- A heater lid turns 115° about a horizontal hinge. Shut, it needs 26 N·m to lift. Three equal springs on the hinge line shall carry 20 N·m of that, so 6.7 N·m each.
- The lid's dead centre is at 70° open. There the spring must be slack; beyond it, it must cushion the lid as far as 115°.
- Core: an 18 mm sleeve on the hinge axis.
- Ends: the lid's arm (3 mm sheet) and a fixed anchor (12 mm thick) face each other 100 mm apart; seen from the front, the arm is on the left. Each has a 5.5 mm hole parallel to the axis.
- Anchor's hole: 36.6 mm behind the axis and 6.7 mm below it.
- Arm's hole, lid open: 37.2 mm behind and 0.2 mm above; it swings up and forward as the lid shuts.
- The deck lies 20 mm below the axis.
- Life: 20 sheets x 250 days x 10 years = 50,000 strokes.
- 180 springs a year.

Between slack and shut lie 70°, or 1.22 rad, and there each spring must give 6.7 N·m. I wind 5 mm hard-drawn wire, EN 10270-1 DH, to a mean diameter of 25 mm with 14.6 turns: 206,000 x 5⁴ x 1.22 / (64 x 25 x 14.6) = 6.7 N·m. Diameter and turns are those with the lid open; when slack, the coil has an eighth of a turn more. The stress is 6700 x 1.18 / 12.3 = 640 MPa. Past dead centre it reverses, so life is still to be tested.

The coil is left-handed, so that shutting the lid winds it up, the better direction for the larger load. It then shrinks, but still clears the 18 mm sleeve by 0.7 mm a side. Its outside of 30 mm leaves 5 mm over the deck. A pitch of 5.5 mm keeps the turns from rubbing.

Each leg leaves the coil at a tangent and bends at 10 mm radius along the axis, so that its tip lies 35 mm out. The tips reach 9 mm past the faces of arm and anchor, so they hook in without screws. The wire is blackened.

The part in build123d (millimetres):

```python
"""Lid spring. At rest where the lid is at its dead centre. Three carry 20 N m of the shut lid, and cushion it on the way to its open stop.
Drawn with the lid open, 45 degrees past rest. z runs along the hinge axis from arm to anchor, and starts 9.7 from the arm's face; x points to the rear, y up"""

from build123d import *

SIDES = (-1, 1)
COIL_WIRE, COIL_D, COIL_PITCH, COIL_LEG, COIL_BEND, COIL_TIP = 5, 25, 5.5, 35, 10, 9  # a torsion spring beside each hinge
COIL_START = -70
COIL_WRAP = 14 * 360 + 230
COIL_L = COIL_PITCH * COIL_WRAP / 360
COIL_TIPS = [Rot(0, 0, COIL_START) * Pos(COIL_D / 2, COIL_LEG, 0), Rot(0, 0, COIL_START - COIL_WRAP) * Pos(COIL_D / 2, -COIL_LEG, COIL_L)]  # in the arm, and in the anchor

reach = COIL_BEND + COIL_TIP
with BuildPart() as spring:
    with BuildLine() as wire:
        coil = Rot(0, 0, COIL_START) * Helix(COIL_PITCH, COIL_L, COIL_D / 2, lefthand=True, mode=Mode.PRIVATE)
        add(coil)
        for end, tip, side in zip((0, 1), COIL_TIPS, SIDES):
            FilletPolyline(coil @ end, tip.position, tip.position + (0, 0, side * reach), radius=COIL_BEND)
    with BuildSketch(COIL_TIPS[0] * Pos(0, 0, -reach)):
        Circle(COIL_WIRE / 2)
    sweep(path=wire.wire())

result = spring.part
```
